- Turns one leg of a walking machine from the end of a crankshaft. The throw is 24.5 mm.
- Shaft end: a 10.97 mm square, 9.5 mm long, with one corner cut off by 2.5 mm each way. It starts at a shoulder, which is the datum, and has an M4 thread in its end.
- The leg's eye measures 25 mm over its bushes. Its middle plane lies 37 mm out from the datum.
- The eye runs on a hardened sleeve of 11.98 mm, 6 mm longer than the eye and its play need. An M8 bolt of class 10.9 passes through its 8.2 mm bore and is tightened to 22 kN (30 N m).
- A fixed case wall lies 1 mm behind the datum.
- Torque up to 30 N m, reversing, which puts 1,220 N on the pin. In a turn, drive and side load together bend the pin by about 36 N m at its root (estimate).
- 480 a year; grit and dust.

Reversing torque would hammer a loose square, so the crank is slit and pinched. The slit is 1.5 mm wide, runs through the square and ends in a 4 mm hole that spreads the stress. An M4 screw across it closes the 0.03 mm play. The bore copies the shaft's cut corner, so the crank goes on in one position only and the leg's timing cannot be lost.

The arm is 10 mm thick, 0.5 mm more than the square's length, so a washer under the end screw presses on the crank and not on the shaft. At the pin a boss of 18 mm diameter rises to 24.25 mm, which leaves 0.25 mm of play beside the leg's eye.

The sleeve sits 6 mm deep in a 12 mm seat, and the M8 threads into the crank behind it. With 22 kN of bolt load the seat stays shut up to about 49 N m, against the 36 expected.

It is milled from 42CrMo4, the square broached, then slit and zinc-plated.

CAD program (FreeCAD, mm):

```python
"""Crank."""

import FreeCAD as App
import Part
from FreeCAD import Vector
import math

CLEAR = {3: 3.4, 4: 4.5, 5: 5.5, 8: 8.5}
LEAD_IN = 0.3
THROW = 24.5
LEG_Y = 82
CRANK_EYE_L = 23
BRONZE_FLANGE_T = 1
BRONZE_BORE = 12
CRANK_PIN_SEAT = 6
CRANK_PIN_PLAY = 0.25
CRANK_BOLT = (8, 45)
CRANK_Y = 45
CRANK_T = 10
CRANK_HUB_R = 14
CRANK_BOSS_R = 9
SQUARE = 11
SQUARE_CORNER = 2.5  # one corner is cut off, so that a crank goes on in one position only
SLIT = 1.5
SLIT_END = 11
RELIEF_D = 4
PINCH_AT = (-9.5, 6)
PINCH_ROOM = 7.5
CRANK_EYE_Y = CRANK_EYE_L / 2 + BRONZE_FLANGE_T + CRANK_PIN_PLAY
CRANK_H = LEG_Y - CRANK_EYE_Y - CRANK_Y


def polar(r, angle, about=(0, 0)):
    return Vector(about[0] + r * math.cos(math.radians(angle)), about[1] + r * math.sin(math.radians(angle)), 0)


def keyed_square(side):
    """A square less one corner."""
    a, b = side / 2, side / 2 - SQUARE_CORNER
    return [Vector(x, y, 0) for x, y in ((a, -a), (a, b), (b, a), (-a, a), (-a, -a))]


lean = math.degrees(math.acos((CRANK_HUB_R - CRANK_BOSS_R) / THROW))
hub_top, hub_bottom = polar(CRANK_HUB_R, lean), polar(CRANK_HUB_R, -lean)
boss_top, boss_bottom = polar(CRANK_BOSS_R, lean, (THROW, 0)), polar(CRANK_BOSS_R, -lean, (THROW, 0))
outline = Part.Wire([
    Part.Arc(hub_top, Vector(-CRANK_HUB_R, 0, 0), hub_bottom).toShape(),
    Part.LineSegment(hub_bottom, boss_bottom).toShape(),
    Part.Arc(boss_bottom, Vector(THROW + CRANK_BOSS_R, 0, 0), boss_top).toShape(),
    Part.LineSegment(boss_top, hub_top).toShape(),
])
part = Part.Face(outline).extrude(Vector(0, 0, CRANK_T))

points = keyed_square(SQUARE)
square = Part.Face(Part.makePolygon(points + points[:1])).extrude(Vector(0, 0, CRANK_T))
relief = Part.makeCylinder(RELIEF_D / 2, CRANK_T, Vector(SLIT_END, 0, 0))
slit = Part.makeBox(SLIT_END + CRANK_HUB_R + 1, SLIT, CRANK_T, Vector(-CRANK_HUB_R - 1, -SLIT / 2, 0))
part = part.cut(square).cut(relief).cut(slit)

# M4 across the slit
x, y = PINCH_AT
along = Vector(0, 1, 0)
part = part.cut(Part.makeCylinder(4 / 2, CRANK_HUB_R, Vector(x, -CRANK_HUB_R, CRANK_T / 2), along))
part = part.cut(Part.makeCylinder(CLEAR[4] / 2, y, Vector(x, 0, CRANK_T / 2), along))
part = part.cut(Part.makeCylinder(PINCH_ROOM / 2, CRANK_HUB_R, Vector(x, y, CRANK_T / 2), along))

boss = Part.makeCylinder(CRANK_BOSS_R, CRANK_H - CRANK_T, Vector(THROW, 0, CRANK_T))
part = part.fuse(boss).removeSplitter()

part = part.cut(Part.makeCylinder(CRANK_BOLT[0] / 2, CRANK_H, Vector(THROW, 0, 0)))
part = part.cut(Part.makeCylinder(BRONZE_BORE / 2, CRANK_PIN_SEAT, Vector(THROW, 0, CRANK_H - CRANK_PIN_SEAT)))
part = part.cut(Part.makeCone(BRONZE_BORE / 2, BRONZE_BORE / 2 + LEAD_IN, LEAD_IN, Vector(THROW, 0, CRANK_H - LEAD_IN)))

result = part.removeSplitter()
Part.show(result)
```
